Three small gearboxes in a robot vacuum cleaner, two for wheels and one for a brush roller, share this gear as their first reduction. Heights are measured from the motor's mounting face.
- Driven at 4.4:1 by a brass pinion: module 0.5, 10 teeth, profile shift +0.4, heights 3 to 8 mm, 13.5 mm away.
- Drives a nylon gear of module 0.6 and shift -0.3, heights 8.5 to 12.5 mm: 52 teeth at 19.5 mm in the wheel drives, 35 teeth at 14.4 mm in the roller drive.
- Turns on a fixed 2 mm steel pin, between faces at 3 and 12.8 mm.
- Below 8.4 mm, other shafts leave a radius of 11.8 mm.
- Worst load: 0.081 N·m in the roller drive; about 2,100 rpm.
- Greased for life, in a closed case.
- 600,000 a year.

Both meshes fix the tooth counts: 44 teeth of module 0.5 for the ratio, and 13 of module 0.6 for both centre distances. I mould the two rims as one piece, so no joint has to carry the torque.

Acetal runs well on a steel pin and against both brass and nylon. The small rim is the critical one: 0.081 / 0.0039 = 21 N on 4 mm of engaged face. With a form factor of 0.3 that is 29 MPa, acceptable as a peak.

The large rim is 3.6 mm wide, inside the pinion's 5 mm, so axial play costs at most 0.1 mm of contact. Its tip radius of 11.3 mm clears the neighbouring shafts. A recess leaves a 1.6 mm web and a 1.6 mm rim, which cool evenly and keep the teeth round.

The hub runs from 3.2 to 12.5 mm. This gives the 2.15 mm bore a length of 9.3 mm against tilting, and leaves 0.5 mm of end play.

CAD program (FreeCAD, mm):

```python
"""First gear."""

import math
import FreeCAD as App
import Part
from FreeCAD import Vector

DRAFT = 0.6
WHEEL_TRAIN = [(0.5, 10, 44, 0.4), (0.6, 13, 52, 0.3)]
THINNING = 0.05  # of each tooth, for backlash
LOW_GEARS, HIGH_GEARS, GEAR_WEB = (3.2, 7.8), (8.5, 12.5), 1.6
GEAR_PIN_D = 2


def polar(r, angle):
    return Vector(r * math.cos(math.radians(angle)), r * math.sin(math.radians(angle)), 0)


def teeth(module, count, shift, turn=0):
    """Involute teeth of 20 degrees, the first on +x."""
    pitch, alpha = module * count / 2, math.radians(20)
    base, root, tip = pitch * math.cos(alpha), pitch - module * (1.25 - shift), pitch + module * (1 + shift)
    involute = lambda a: math.tan(a) - a
    thick = module * (math.pi / 2 + 2 * shift * math.tan(alpha)) - THINNING
    half = lambda r: math.degrees(thick / 2 / pitch + involute(alpha) - involute(math.acos(min(base / r, 1))))
    step = 360 / count
    radii = (base, (base + tip) / 2, tip)
    edges = []
    for k in range(count):
        a = turn + k * step
        right = [polar(r, a - half(r)) for r in radii]
        left = [polar(r, a + half(r)) for r in reversed(radii)]
        root_right, root_left = polar(root, a - half(base)), polar(root, a + half(base))
        edges += [
            Part.LineSegment(root_right, right[0]).toShape(),
            Part.Arc(*right).toShape(),
            Part.Arc(right[-1], polar(tip, a), left[0]).toShape(),
            Part.Arc(*left).toShape(),
            Part.LineSegment(left[-1], root_left).toShape(),
            Part.Arc(root_left, polar(root, a + step / 2), polar(root, a + step - half(base))).toShape(),
        ]
    return Part.Face(Part.Wire(edges))


def pinion_teeth(stage):
    return teeth(stage[0], stage[1], stage[3])


def wheel_teeth(stage):
    """A gap faces the pinion, on -x."""
    return teeth(stage[0], stage[2], -stage[3], 180 + 180 / stage[2])


def prism(face, z0, z1):
    return face.translated(Vector(0, 0, z0)).extrude(Vector(0, 0, z1 - z0))


def peg(d, z0, z1):
    """A boss from its root z0 down to its tip z1, where it is d across."""
    root = d / 2 + (z0 - z1) * math.tan(math.radians(DRAFT))
    return Part.makeCone(d / 2, root, z0 - z1, Vector(0, 0, z1))


def bore(d, z0, z1, mouth):
    """A hole from its chamfered mouth z0 up to z1."""
    hole = Part.makeCylinder(d / 2, z1 - z0, Vector(0, 0, z0))
    return hole.fuse(Part.makeCone(d / 2 + mouth, d / 2, mouth, Vector(0, 0, z0)))


def gear_wheel(stage, z0, z1, hub_d):
    """A toothed rim on a web; the web lies at the top."""
    wheel = prism(wheel_teeth(stage), z0, z1)
    rim_d = stage[0] * (stage[2] - 2.5 - 2 * stage[3]) - 3.2
    web = z1 - GEAR_WEB
    lean = (web - z0) * math.tan(math.radians(DRAFT))
    rim = Part.makeCone(rim_d / 2, rim_d / 2 - lean, web - z0, Vector(0, 0, z0))
    hub = Part.makeCone(hub_d / 2, hub_d / 2 + lean, web - z0, Vector(0, 0, z0))
    pocket = rim.cut(hub).Solids[0]
    floor_edges = [e for e in pocket.Edges if abs(e.CenterOfMass.z - web) < 1e-4]
    return wheel.cut(pocket.makeFillet(GEAR_WEB / 2, floor_edges))


def compound_gear(driven, driving):
    wheel = gear_wheel(driven, LOW_GEARS[0] + 1, LOW_GEARS[1], 4.4)
    pinion = prism(pinion_teeth(driving), LOW_GEARS[1], HIGH_GEARS[1])
    gear = wheel.multiFuse([pinion, peg(4, LOW_GEARS[1], LOW_GEARS[0])]).removeSplitter()
    return gear.cut(bore(GEAR_PIN_D + 0.15, LOW_GEARS[0], HIGH_GEARS[1], mouth=0.3)).removeSplitter()


result = compound_gear(*WHEEL_TRAIN)
Part.show(result)
```
